Lower body of a 5.8 kg robot for poultry houses; it carries everything else. Datum: floor, mid-wheelbase; x forward, y left, mm.
- Wheels 136 x 57: axles x ±78, z 68, track 244. Gearmotors (37 diameter, 68 long, 7 below the axle) lie inboard. Four M3 on a 31 circle clamp each through a bearing flange seated at y ±88, spigot 23.
- Battery 80 x 140 x 75, 1.4 kg, central; strap threads M3, x ±52.
- Tray at z 126: M3 at x ±48, ±114, y ±70.
- Cover joint z 167: M6 at x -129, -38.5, 52, 142.5, y ±89.
- Front: rubber buffers 11 x 15, y ±60, z 110 and 136, ends at x 183, 300 N together; M8 switches beside them.
- Tail panel: plug 126 x 31 at z 110, M3 146 x 28.
- Sloped nose vent plate: M3 140 x 36.
- Stop button M16 at (74, 119, 176).
- 30 clear underneath; radio must pass; spray, dust, ammonia.
- 60 a year.

Radio has to pass and many units need seats, so I print the tub in resin as one piece. At 60 a year a mould this large is not justified.

Walls are 2 mm, the floor and wheel-well walls 2.5, with the underside at 37. The wheel-well walls grow to 4.4 under the gearboxes, where the screws clamp. Gussets and a saddle there stiffen the wall and hold each gearmotor until it is screwed fast. Arches of radius 75 leave 7 mm round the tyres.

A fence 16 mm high keeps the battery from sliding, with gaps for its strap. Brackets on the well walls carry the tray. The buffers sit 8.5 deep in pockets, with ribs behind them to take the 300 N into the nose.

The top is open over 275 x 153, so battery and tray drop in from above. A groove 4 wide and 2 deep round the opening takes the cover's seal. All screws except the motors' enter bonded metal inserts, since threads in resin wear.

The model, in CadQuery:

```python
"""Tub."""

import math
import cadquery as cq

AXLE_X = 78
AXLE_Z = 68
TAIL, NOSE, BELLY, SEAM = -156, 176.5, 37, 167
TAIL_CUT_X, TAIL_CUT_Z = 21, 26
NOSE_KNEE, NOSE_SLOPE, CHIN_R = 99.5, 26.5, 5
WELL_Y, WING_Y, SHOULDER_R, BLEND_R = 88, 147, 50, 20
WING_TAIL, WING_NOSE = -113, 120  # the wings' sides are straight between these
ARCH_R, LIP_R = 75, 5
WING_TIP_Z = 54  # the front wing ends one wall thick, short of a feather edge
WALL, FLOOR = 2, 2.5
HATCH_X, HATCH_L, HATCH_W, HATCH_R, HATCH_RIM = 10, 275, 153, 5, 4
GROOVE_DEPTH = 2
GROOVE_W = 4
GROOVE_LAND = 1.5
M3_COARSE = 3.6
PLAY = 0.3
GLUE_GAP = 0.15
INSERTS = {3: (4.6, 5, 6.4, 0.6), 4: (5.6, 6, 7.6, 0.6), 6: (8.7, 8, 10.6, 0.8)}
INSERT_DEPTH, BOSS_D, BOSS_H, LEAD_IN = {3: 6.5, 4: 7.5, 6: 11}, 9, 8, 0.5  # the boss is that of an M3 insert
WEB_SOLID = (5.6, 32)  # where the two arches come closest, the wing is solid
STOP_AT = (74, 119)
STOP_Z = 176
STOP_THREAD = 16
STOP_NUT = 19
PLINTH_D, PLINTH_BORE, PLINTH_FOOT, PLINTH_T, PANEL_NUT_T = 28, 23, 150, 3, 3
SCREW_X = -129
SCREW_PITCH = 90.5
SCREW_Y = 89
FILTER_T = 2
FILTER_RIM = 1.5
NOSE_VENT_Y = -35
NOSE_SCREWS = (140, 36)
NOSE_FILTER = (110, 40)
NOSE_OPENING = (104, 34)
TAIL_FILTER = (104, 24)
TAIL_OPENING = (98, 19)
VENT_W, VENT_L, VENT_PITCH = 3, 42, 6.5
PANEL_Z = 110
PANEL_PLUG = (126, 31)
PANEL_SCREWS = (146, 28)
COLLAR_H = 16
BUMPER_Z = 120
STAND_OFF = 6.5
SPACER_PITCH = (120, 26)
SPACER_UP = 3
SPACER_L = 15
SPACER_POCKET = 13
SPACER_SUNK = SPACER_L - STAND_OFF
FEELER_Y = 45
FEELER_THREAD = 8
NOSE_RIB_H, NOSE_RIB_T = 14, 3  # behind the bumper's bosses
GEARBOX_D = 37
GEARBOX_DROP = 7
GEARBOX_CIRCLE = 31
GEARBOX_L = 24
MOTOR_D = 33
MOTOR_WALL = 4.4
MOTOR_FACE = WELL_Y - MOTOR_WALL
GUSSET_T, GUSSET_TOP, SADDLE_Y, CLOCK_PIN, CLOCK_PIN_D = 3, 90, 32, (8, 17), 3
HOUSING_FLANGE = (50, 2.8)
HOUSING_SPIGOT = (23, 4)
BATTERY = (80, 140, 75)
FENCE_PLAY = 1
FENCE_H = 16
STRAP_W = 24
STRAP_SCREW_X = 52
STRAP_END = 58
STRAP_FOOT_Z = BELLY + FLOOR + BOSS_H
TRAY_Z = 126
TRAY_T = 1.52
TRAY_PINS, TRAY_PIN_D = [(-105, -70), (105, -70)], 3
TRAY_SCREWS = [(x, y) for x in (-114, -48, 48, 114) for y in (-70, 70)]


def sin(degrees):
    return math.sin(math.radians(degrees))


def cos(degrees):
    return math.cos(math.radians(degrees))


def corners(pitch, at=(0, 0)):
    """The four points of a rectangular pattern."""
    return [(at[0] + i * pitch[0] / 2, at[1] + j * pitch[1] / 2) for i in (-1, 1) for j in (-1, 1)]


def above(plane, height=0):
    """A workplane at that height above a plane."""
    return cq.Workplane(plane).workplane(offset=height)


AXLES = [cq.Plane((x, 0, AXLE_Z), (way, 0, 0), (0, -way, 0)) for way in (1, -1) for x in (-AXLE_X, AXLE_X)]
NOSE_FACE = cq.Plane((NOSE, 0, NOSE_KNEE), (0, 1, 0), (cos(NOSE_SLOPE), 0, -sin(NOSE_SLOPE)))
TAIL_SLOPE = cq.Plane((TAIL + TAIL_CUT_X / 2, 0, BELLY + TAIL_CUT_Z / 2), (0, -1, 0), (-TAIL_CUT_Z, 0, -TAIL_CUT_X))
PANEL_FACE = cq.Plane((TAIL, 0, PANEL_Z), (0, -1, 0), (-1, 0, 0))
BUMPER_FACE = cq.Plane((NOSE, 0, BUMPER_Z), (0, 1, 0), (1, 0, 0))
HATCH_FACE = cq.Plane((HATCH_X, 0, SEAM), (1, 0, 0), (0, 0, 1))
STOP_FACE = cq.Plane((*STOP_AT, STOP_Z), (0, 1, 0), (0, 0, 1))
GEARBOX_THREADS = [(GEARBOX_CIRCLE / 2 * cos(a), GEARBOX_CIRCLE / 2 * sin(a) - GEARBOX_DROP) for a in range(180, 540, 60)]
GEARBOX_HOLES = GEARBOX_THREADS[:4]  # the other two lie under the bearing housing's tube
SHELL_SEATS = [(SCREW_X + k * SCREW_PITCH, y) for k in range(4) for y in (-SCREW_Y, SCREW_Y)]
STRAP_SEATS = [(-STRAP_SCREW_X, 0), (STRAP_SCREW_X, 0)]
NOSE_SEATS = corners(NOSE_SCREWS, (0, NOSE_VENT_Y))
PANEL_SEATS = corners(PANEL_SCREWS)
BUMPER_HOLES = corners(SPACER_PITCH, (0, SPACER_UP))
FEELER_HOLES = [(way * FEELER_Y, SPACER_UP + way * SPACER_PITCH[1] / 2) for way in (-1, 1)]
SHELL_GROOVE = (HATCH_L + 2 * GROOVE_LAND, HATCH_W + 2 * GROOVE_LAND, HATCH_R + GROOVE_LAND)
PANEL_OPENING = (PANEL_PLUG[0] + 2 * PLAY, PANEL_PLUG[1] + 2 * PLAY, 3)


def plate(base, length, width, r, height):
    """A rounded rectangle, extruded from a workplane."""
    upright = cq.selectors.ParallelDirSelector(base.plane.zDir)
    return base.rect(length, width).extrude(height).edges(upright).fillet(r)


def band(base, inner, start, end, height):
    """The band between two distances outside a rounded rectangle."""
    outside, inside = [
        plate(base, inner[0] + 2 * d, inner[1] + 2 * d, inner[2] + d, height) for d in (end, start)
    ]
    return outside.cut(inside)


def grown(body, amount):
    """The body grown by that much all round, with rounded edges."""
    shells = body.solids().val().shell([], amount).Shells()
    skin = max(shells, key=lambda shell: shell.BoundingBox().DiagonalLength)
    return cq.Workplane(obj=cq.Solid.makeSolid(skin))


def tub_profile(wall, floor, width):
    """The tub from the side, that far inside its skin, as a slab of the given width."""
    knee = NOSE_KNEE + wall * math.tan(math.radians(NOSE_SLOPE / 2))
    chin = NOSE - wall - (knee - BELLY - floor) * math.tan(math.radians(NOSE_SLOPE))
    heel = BELLY + TAIL_CUT_Z + wall * math.tan(math.atan2(TAIL_CUT_X, TAIL_CUT_Z) / 2)
    toe = TAIL + wall + (heel - BELLY - floor) * TAIL_CUT_X / TAIL_CUT_Z
    return (
        cq.Workplane("XZ", origin=(0, width / 2, 0))
        .polyline([
            (toe, BELLY + floor), (chin, BELLY + floor), (NOSE - wall, knee),
            (NOSE - wall, SEAM - wall), (TAIL + wall, SEAM - wall), (TAIL + wall, heel),
        ])
        .close()
        .extrude(width)
        .edges("|Y and >Z").fillet(BLEND_R - wall)
        .edges("|Y").edges("<Z").edges(">X").fillet(CHIN_R - wall)
    )


def wing_core(way):
    """The rear (-1) or front (1) half of both wings, one lip radius inside their skin."""
    half, top = WING_Y - BLEND_R, WING_Y - SHOULDER_R + 1
    shoulders = (
        cq.Workplane("YZ", origin=(-NOSE, 0, 0))
        .rect(2 * half, SEAM - BLEND_R, centered=(True, False))
        .extrude(2 * NOSE)
        .edges("|X and >Z").fillet(SHOULDER_R - BLEND_R)
    )
    ends = [(TAIL + BLEND_R, WING_TAIL), (NOSE - BLEND_R, WING_NOSE)]
    (a, b), (c, d) = [(end, side + (side - end) / (half - top)) for end, side in ends]
    plan = (
        cq.Workplane("XY")
        .polyline([(a, -top), (b, -half - 1), (d, -half - 1), (c, -top), (c, top), (d, half + 1), (b, half + 1), (a, top)])
        .close()
        .extrude(SEAM)
    )
    room = cq.Workplane("XY", origin=(way * (NOSE / 2 + 2), 0, BELLY - 0.5)).box(
        NOSE + 24, 3 * WING_Y, SEAM, centered=(True, True, False)
    )
    arch = cq.Workplane("XZ", origin=(way * AXLE_X, 0, AXLE_Z)).cylinder(3 * WING_Y, ARCH_R + LIP_R)
    return grown(shoulders.intersect(plan), BLEND_R - LIP_R).intersect(room).cut(arch)


def wing_half(way, wall):
    side = cq.Workplane("XY", origin=(way * NOSE, 0, 0)).box(2 * NOSE, 3 * WING_Y, 3 * SEAM)
    return grown(wing_core(way), LIP_R - wall).intersect(side)


def tub_body(wall, floor):
    """The tub as one solid; with walls given, the room inside it."""
    above_belly = above("XY", BELLY + floor).box(3 * NOSE, 3 * WING_Y, SEAM, centered=(True, True, False))
    before_nose = above(NOSE_FACE, -wall).rect(4 * WING_Y, 4 * WING_Y).extrude(SEAM)
    below_tip = cq.Workplane("XY", origin=(NOSE, 0, 0)).box(
        NOSE - AXLE_X, 3 * WING_Y, WING_TIP_Z, centered=(True, True, False)
    )
    return (
        wing_half(-1, wall)
        .union(wing_half(1, wall))
        .intersect(above_belly)
        .cut(before_nose)
        .cut(below_tip)
        .union(tub_profile(wall, floor, 2 * (WELL_Y - floor)))
    )


def motor_cradle():
    """Pad, gussets and saddle inside a wheel well's wall: they stiffen it, and clock and carry the gearmotor until it is screwed fast."""
    floor, half, back = BELLY + 1 - AXLE_Z, GEARBOX_D / 2 + PLAY, MOTOR_FACE - GEARBOX_L
    cradle = cq.Workplane("XY", origin=(0, floor, MOTOR_FACE)).box(
        2 * (half + GUSSET_T), GUSSET_TOP - BELLY - 1, MOTOR_WALL - 1, centered=(True, False, False)
    )
    for x in (half, -half - GUSSET_T):
        cradle = cradle.union(
            cq.Workplane("YZ", origin=(x, 0, 0))
            .polyline([(floor, back), (floor + FLOOR, back), (GUSSET_TOP - AXLE_Z, MOTOR_FACE), (floor, MOTOR_FACE)])
            .close()
            .extrude(GUSSET_T)
        )
    rib = cq.Workplane("XY", origin=(0, floor, back)).box(
        GUSSET_T, -floor - GEARBOX_DROP - half, GEARBOX_L, centered=(True, False, False)
    )
    saddle = (
        cq.Workplane("XY", origin=(0, floor, SADDLE_Y))
        .box(24, 10, WALL, centered=(True, False, True))
        .cut(cq.Workplane("XY", origin=(0, -GEARBOX_DROP, SADDLE_Y)).cylinder(2 * WALL, MOTOR_D / 2 + PLAY))
    )
    return cradle.union(rib).union(saddle)


def locating_pin(d, height):
    return cq.Workplane("XY").circle(d / 2).extrude(height).faces(">Z").edges().chamfer(LEAD_IN)


def tub_fittings():
    """Bosses, pads and ribs inside the tub."""
    inside = plate(
        above(HATCH_FACE, -1), SHELL_GROOVE[0] + 14, SHELL_GROOVE[1] + 14, SHELL_GROOVE[2] + 7, 1 - HATCH_RIM
    )
    inside = inside.union(above("XY", SEAM - 1).pushPoints(SHELL_SEATS).circle(8).extrude(-12))
    for x, y in TRAY_SCREWS + TRAY_PINS:
        way = math.copysign(1, y)
        tip, root = y - way * BOSS_D / 2, way * (WELL_Y - 1)
        inside = inside.union(
            cq.Workplane("YZ", origin=(x - BOSS_D / 2, 0, 0))
            .polyline([(tip, TRAY_Z), (root, TRAY_Z), (root, TRAY_Z - 20), (tip, TRAY_Z - BOSS_H)])
            .close()
            .extrude(BOSS_D)
        )
    for x, y in TRAY_PINS:
        inside = inside.union(locating_pin(TRAY_PIN_D, 2 * TRAY_T).translate((x, y, TRAY_Z)))
    cradle = motor_cradle().val()
    for axle in AXLES:
        inside = inside.union(cq.Workplane(obj=cradle.moved(cq.Location(axle))))

    # Fence around the battery, open for the strap, and the strap's feet
    ground = above("XY", BELLY + 1)
    fence = ((BATTERY[0], BATTERY[1], 1), FENCE_PLAY, FENCE_PLAY + WALL)
    strap_gap = ground.rect(2 * STRAP_END, STRAP_W + 2 * FENCE_PLAY).extrude(FENCE_H + WALL + FLOOR)
    inside = inside.union(band(ground, *fence, FLOOR + FENCE_H - 1).cut(strap_gap))
    inside = inside.union(band(ground, *fence, STRAP_FOOT_Z - BELLY - 1))
    for way in (-1, 1):
        foot = cq.Workplane("XY", origin=(way * (STRAP_SCREW_X - 2.5), 0, BELLY + 1))
        inside = inside.union(plate(foot, BOSS_D + 6, BOSS_D + 1, 2, STRAP_FOOT_Z - BELLY - 1))

    for face, seats in ((NOSE_FACE, NOSE_SEATS), (PANEL_FACE, PANEL_SEATS)):
        inside = inside.union(above(face, -1).pushPoints(seats).circle(BOSS_D / 2).extrude(1 - BOSS_H))
    pocket_r = SPACER_POCKET / 2 + WALL
    inside = inside.union(
        above(BUMPER_FACE, -1).pushPoints(BUMPER_HOLES).circle(pocket_r).extrude(1 - SPACER_SUNK - WALL)
    )
    cone = cq.Solid.makeCone(pocket_r, 5.5, INSERT_DEPTH[4], cq.Vector(0, 0, 0), cq.Vector(0, 0, -1))
    inside = inside.union(
        above(BUMPER_FACE, -SPACER_SUNK - WALL)
        .pushPoints(BUMPER_HOLES)
        .eachpoint(lambda loc: cone.moved(loc), True)
    )
    for side in (-1, 1):
        y = side * SPACER_PITCH[0] / 2
        inside = inside.union(
            tub_profile(1, 1, NOSE_RIB_T)
            .translate((0, y, 0))
            .intersect(cq.Workplane("XY", origin=(NOSE, y, BUMPER_Z)).box(2 * NOSE_RIB_H, 4 * NOSE_RIB_T, SEAM))
        )
    inside = inside.union(
        above(NOSE_FACE, -1).center(0, NOSE_VENT_Y).rect(NOSE_FILTER[0] + 6, NOSE_FILTER[1] + 6).extrude(-2.6)
    )
    tail = above(TAIL_SLOPE, -1)
    tail_rim = 1 - WALL - FILTER_RIM
    inside = inside.union(plate(tail, *TAIL_FILTER, 3, tail_rim).cut(plate(tail, *TAIL_OPENING, 1, tail_rim)))
    return inside.union(band(above(PANEL_FACE, -1), PANEL_OPENING, -1, WALL, 1 - COLLAR_H))


room = tub_body(WALL, FLOOR).cut(
    above("XY", AXLE_Z)
    .pushPoints([(0, way * (WELL_Y - FLOOR + WING_Y / 2)) for way in (-1, 1)])
    .box(WEB_SOLID[0], WING_Y, WEB_SOLID[1])
)
tub = (
    tub_body(0, 0)
    .union(above(STOP_FACE).circle(PLINTH_D / 2).extrude(PLINTH_FOOT - STOP_Z))
    .cut(room)
    .union(tub_fittings())
)

# Hatch and its gasket groove
tub = tub.cut(plate(above(HATCH_FACE), HATCH_L, HATCH_W, HATCH_R, -HATCH_RIM - 1))
tub = tub.cut(band(above(HATCH_FACE), SHELL_GROOVE, 0, GROOVE_W, -GROOVE_DEPTH))

# Seats of the bearing housings
seat = HOUSING_SPIGOT[0] / 2 + PLAY / 2
clock_pin = locating_pin(CLOCK_PIN_D, HOUSING_FLANGE[1]).translate((*CLOCK_PIN, WELL_Y)).val()
for axle in AXLES:
    well = above(axle, WELL_Y)
    tub = (
        tub.copyWorkplane(well)
        .cskHole(2 * seat, 2 * (seat + LEAD_IN), 90, MOTOR_WALL)
        .copyWorkplane(well)
        .pushPoints(GEARBOX_HOLES)
        .hole(M3_COARSE, MOTOR_WALL)
        .union(cq.Workplane(obj=clock_pin.moved(cq.Location(axle))))
    )

# Holes for the inserts, and pockets for the bumper's buffers
for d, face, seats in (
    (3, above("XY", TRAY_Z), TRAY_SCREWS),
    (3, above("XY", STRAP_FOOT_Z), STRAP_SEATS),
    (3, above(NOSE_FACE), NOSE_SEATS),
    (3, above(PANEL_FACE), PANEL_SEATS),
    (4, above(BUMPER_FACE, -SPACER_SUNK), BUMPER_HOLES),
    (6, above("XY", SEAM), SHELL_SEATS),
):
    # The room for a flanged insert and its glue
    outside, _, flange, flange_t = INSERTS[d]
    tub = (
        tub.copyWorkplane(face)
        .pushPoints(seats)
        .cboreHole(outside + GLUE_GAP, flange + PLAY, flange_t, INSERT_DEPTH[d])
    )
tub = tub.copyWorkplane(above(BUMPER_FACE)).pushPoints(BUMPER_HOLES).hole(SPACER_POCKET, SPACER_SUNK)
tub = tub.copyWorkplane(above(BUMPER_FACE)).pushPoints(FEELER_HOLES).hole(FEELER_THREAD + PLAY, WALL)

# The plinth holds the stop button's nut in a hexagon
tub = (
    tub.cut(above(STOP_FACE).circle((STOP_THREAD + PLAY) / 2).extrude(-PLINTH_T))
    .cut(
        above(STOP_FACE, -PLINTH_T - PANEL_NUT_T)
        .circle(PLINTH_BORE / 2)
        .extrude(-(STOP_Z - PLINTH_FOOT - PLINTH_T - 1))
    )
    .cut(above(STOP_FACE, -PLINTH_T).polygon(6, (STOP_NUT + PLAY) / cos(30)).extrude(-PANEL_NUT_T))
)

# Opening for the rear panel, and the air outlets under nose and tail
nose_vent = above(NOSE_FACE).center(0, NOSE_VENT_Y)
tub = (
    tub.cut(plate(above(PANEL_FACE), *PANEL_OPENING, -COLLAR_H))
    .cut(nose_vent.rect(NOSE_FILTER[0] + 1, NOSE_FILTER[1] + 1).extrude(PLAY - FILTER_T))
    .cut(plate(nose_vent, *NOSE_OPENING, 3, -2 * WALL))
    .cut(above(TAIL_SLOPE).rarray(VENT_L + 6, VENT_PITCH, 2, 3).slot2D(VENT_L, VENT_W).extrude(-WALL))
)

result = tub
```
